The top lidar of a driverless truck sits on two stacked plates above a mast shelf, and both are to be the same piece: 600 a year.

With the lidar's vertical axis as datum, the shelf has M5 threads on a 70 mm square. Hexagon standoffs, 8 mm across flats with M5 studs, stand on that square below each plate; M5 cap screws, with 8.5 mm heads, close the top. The lidar weighs 0.27 kg. Its base is 65 mm square with 8 mm corner radii, and it has four M3 threads at 48 × 36 mm, 8 mm deep, reached from below with M3 × 10 screws. The mast's face is 76 mm behind the axis. The stack shakes as the truck crosses floor joints, and it must hold the lidar flat.

At 0.27 kg, strength does not matter; flatness and screw lengths do. I take 6 mm 6061-T6 plate, cut by laser, drilled and left bare. It is light at the top of a tall mast. Through 6 mm, an M3 × 10 screw still reaches 4 mm into the lidar and cannot touch the bottom of its 8 mm thread.

The outline is an 84 mm square with 6 mm corner radii. That puts 7 mm of metal outside each M5 hole's centre, enough to seat a standoff fully, and the edge stays 34 mm from the mast.

Both hole patterns go in every plate: 5.5 mm on the 70 mm square and 3.4 mm at 48 × 36 mm. The lower plate does not use the lidar's holes, but one piece then serves both places. The M5 heads clear the lidar's rounded corners by about 2.6 mm.

The model, in CadQuery:

```python
"""Levelling plate."""

import cadquery as cq

CLEAR = {3: 3.4, 4: 4.5, 5: 5.5, 6: 6.6, 8: 9, 10: 11}  # clearance holes, ISO 273
LIDAR_HOLES = (48, 36)
LEVEL_W = 84
LEVEL_T = 6
LEVEL_HOLES = 70


result = (
    cq.Workplane("XY")
    .box(LEVEL_W, LEVEL_W, LEVEL_T, centered=(True, True, False))
    .edges("|Z")
    .fillet(6)
    .faces(">Z")
    .workplane(origin=(0, 0, LEVEL_T))
    .rarray(LEVEL_HOLES, LEVEL_HOLES, 2, 2)
    .hole(CLEAR[5])
    .faces(">Z")
    .workplane(origin=(0, 0, LEVEL_T))
    .rarray(*LIDAR_HOLES, 2, 2)
    .hole(CLEAR[3])
)
```
